Each folding arm of a drone is locked by hand, in gloves, by a sleeve that closes round a barrel split lengthwise. Measured outward from the barrel's shoulder, the barrel is 47 mm in diameter, with a right-handed thread of 7 mm pitch, 60 degree flanks, a groove 3.6 mm wide at its floor and 50 mm crests between 7 and 30 mm; it tapers from 47 mm at 32 to 41 mm at 44, stays at 41 to 64, and a 35 mm carbon tube runs on from there. The sleeve must press the halves together against a flight moment of 64 N m, take up wear, not shake loose, and slide back onto the tube to free the joint. Outdoor use; 120 a year.

An internal thread, a cone and a ring groove in one piece, 120 times a year, suit printing in PA12 powder. It is built standing, so the layers run round the sleeve and the halves' spreading force pulls along them.

The sleeve is 72 mm long and 56 mm in diameter. Its cone matches the barrel's taper and wedges the halves inward. When tight, its mouth still stands 2 mm from the shoulder; on that taper this takes up 0.5 mm of radial wear. The thread has 0.3 mm of play and its groove runs on into the cone, so it never bottoms. A 1.7 mm chamfer at the mouth removes the feather edge.

The lip beyond the cone carries an O-ring, 34 x 3 mm, in a groove of 40.3 mm. On the 35 mm tube it is squeezed 12% and drags against vibration. Drawn back 42 mm, the sleeve clears the taper and stays on the tube. Twenty-four flutes, 1 mm deep, give gloves a grip and leave 1.7 mm of wall over the thread.

CAD program (CadQuery, mm):

```python
"""Lock sleeve. About z, which runs outward; the barrel's shoulder is at z = 328. Its cone wedges the barrel's halves onto the tube, with 2 mm of travel in hand for tolerance and wear."""

import math
import cadquery as cq

PRINT_PLAY = 0.3
BARREL_D = 47
SEAT_D = 41
CONE_FROM = 360
TONGUE_TO = 370
CONE_D = 42
THREAD_PITCH, THREAD_H, THREAD_GAP, THREAD_ANGLE, THREAD_TURNS = 7, 1.5, 3.6, 60, 4  # the gap is the width of the barrel's groove at its floor
THREAD_FROM = 334
GROOVE_FOOT = 1.5
SLEEVE_MOUTH = 1.7
SLEEVE_FROM = 330
SLEEVE_TO = 402
SLEEVE_D = 56
SLEEVE_NECK_D = 46
GRIP_TO = 382
FLUTES, FLUTE_W, FLUTE_DEEP = 24, 3, 1
LIP_FROM = 394.5
RING_X = 398.2
RING_GROOVE_D = 40.3
RING_GROOVE_W = 4
TUBE_D = 35

THREAD_R, CONE_SLOPE = BARREL_D / 2 + THREAD_H, (BARREL_D - CONE_D) / 2 / (TONGUE_TO - CONE_FROM)


def cone_at(radius):
    """The point of the locking cone that has this radius."""
    return radius, CONE_FROM + (BARREL_D / 2 - radius) / CONE_SLOPE


def thread_turn(play, foot):
    """One right-handed turn of the sleeve's trapezoidal thread, about z. Its flanks run on by foot below the barrel's skin."""
    r, flank, half = BARREL_D / 2, math.tan(math.radians(THREAD_ANGLE / 2)), (THREAD_PITCH - THREAD_GAP) / 2 + play
    root, crest = half + flank * foot, half - flank * (THREAD_H + play)
    return (
        cq.Workplane("XZ")
        .polyline([(r - foot, -root), (THREAD_R + play, -crest), (THREAD_R + play, crest), (r - foot, root)])
        .close()
        .sweep(cq.Wire.makeHelix(THREAD_PITCH, THREAD_PITCH, r), isFrenet=True)
    )


bore, neck, lip, r = BARREL_D / 2 + PRINT_PLAY, SEAT_D / 2 + PRINT_PLAY, TUBE_D / 2 + PRINT_PLAY, SLEEVE_D / 2
sleeve = (
    cq.Workplane("XZ")
    .polyline([(bore + SLEEVE_MOUTH, SLEEVE_FROM), (r - 1, SLEEVE_FROM), (r, SLEEVE_FROM + 1), (r, GRIP_TO - 2), (r - 1, GRIP_TO + 1), (SLEEVE_NECK_D / 2, GRIP_TO + 7),
               (SLEEVE_NECK_D / 2, SLEEVE_TO - 1), (SLEEVE_NECK_D / 2 - 1, SLEEVE_TO), (lip, SLEEVE_TO), (lip, LIP_FROM), (neck, LIP_FROM), cone_at(neck),
               cone_at(bore), (bore, SLEEVE_FROM + SLEEVE_MOUTH)])
    .close()
    .revolve(360, (0, 0, 0), (0, 1, 0))
)
ring_groove = cq.Workplane("XY", origin=(0, 0, RING_X - RING_GROOVE_W / 2)).circle(RING_GROOVE_D / 2).extrude(RING_GROOVE_W)
sleeve = sleeve.cut(ring_groove)

groove = thread_turn(PRINT_PLAY, GROOVE_FOOT).rotate((0, 0, 0), (0, 0, 1), 45)
for k in range(-1, THREAD_TURNS):  # it runs on past the barrel's, so that it never bottoms, and ends open in the cone
    sleeve = sleeve.cut(groove.translate((0, 0, THREAD_FROM + k * THREAD_PITCH)))

flute = (
    cq.Workplane("XY")
    .box(2 * FLUTE_DEEP, FLUTE_W, GRIP_TO - SLEEVE_FROM + 4, centered=(True, True, False))
    .edges("|Z")
    .fillet(0.8)
    .val()
)
flutes = (
    cq.Workplane("XY", origin=(0, 0, SLEEVE_FROM + 3))
    .polarArray(r, 0, 360, FLUTES)
    .eachpoint(lambda loc: flute.moved(loc), True)
)
sleeve = sleeve.cut(flutes)

result = sleeve
```
